Needed 150 times a year, this is the floor of a pallet truck's rising battery bay, and it also links the lift rams to the forks. Measured forward from the back wall's rear face, the back wall ends at 25 mm and the front wall begins at 290; the side walls stand 652 mm apart. Underneath, a cross wall that is tied to the forks has its front face at 207. The rams push up with 34.6 kN together at 378, through the front wall. A 72 kg battery stands on top, held by two M10 x 25 bolts through a 6 mm foot, at 256 forward and 200 either side of centre. Three 4 mm sensor leads come up from below in a grommet for a 22 mm hole, at 75 forward and 306 left of centre.

The battery is light work for this plate; the rams are not. They lift 171 mm in front of the cross wall, so 34.6 kN gives 5.9 kN m. If the floor took all of it alone, 652 x 25 mm would see 87 MPa. The side walls share the moment, so 25 mm S355 has ample reserve.

It is a plain rectangle, 265 x 652 mm, laser-cut to fill the space between the four walls and welded to them. That makes the floor a full-width tie with no corner left open.

The battery bolts go into threads in the plate itself. After the 6 mm foot, 19 mm of bolt remains, and it ends inside the 25 mm thickness, so nothing sticks out below. The one 22 mm hole for the sensor leads is drilled in the left rear corner, away from the middle of the plate.

CAD program (CadQuery, mm):

```python
"""Bay floor."""

import cadquery as cq

SIDES = (-1, 1)
THICK = 15
HEAVY = 25
BAY_Y = 341
BAY_FRONT = 315
BAY_WALL = THICK
BACK_T = HEAVY
FRONT_T = HEAVY
FLOOR_T = HEAVY
BAY_IN = BAY_Y - BAY_WALL
FRONT_IN = BAY_FRONT - FRONT_T
CLAMP_X = 256
CLAMP_Y = 200
FLOOR_LEAD = (75, 306)
WALL_LEAD_HOLE = 22

result = (
    cq.Workplane("XY")
    .moveTo(BACK_T, -BAY_IN)
    .lineTo(FRONT_IN, -BAY_IN)
    .lineTo(FRONT_IN, BAY_IN)
    .lineTo(BACK_T, BAY_IN)
    .close()
    .pushPoints([FLOOR_LEAD])
    .circle(WALL_LEAD_HOLE / 2)
    .pushPoints([(CLAMP_X, s * CLAMP_Y) for s in SIDES])
    .circle(10 / 2)
    .extrude(-FLOOR_T)
)
```
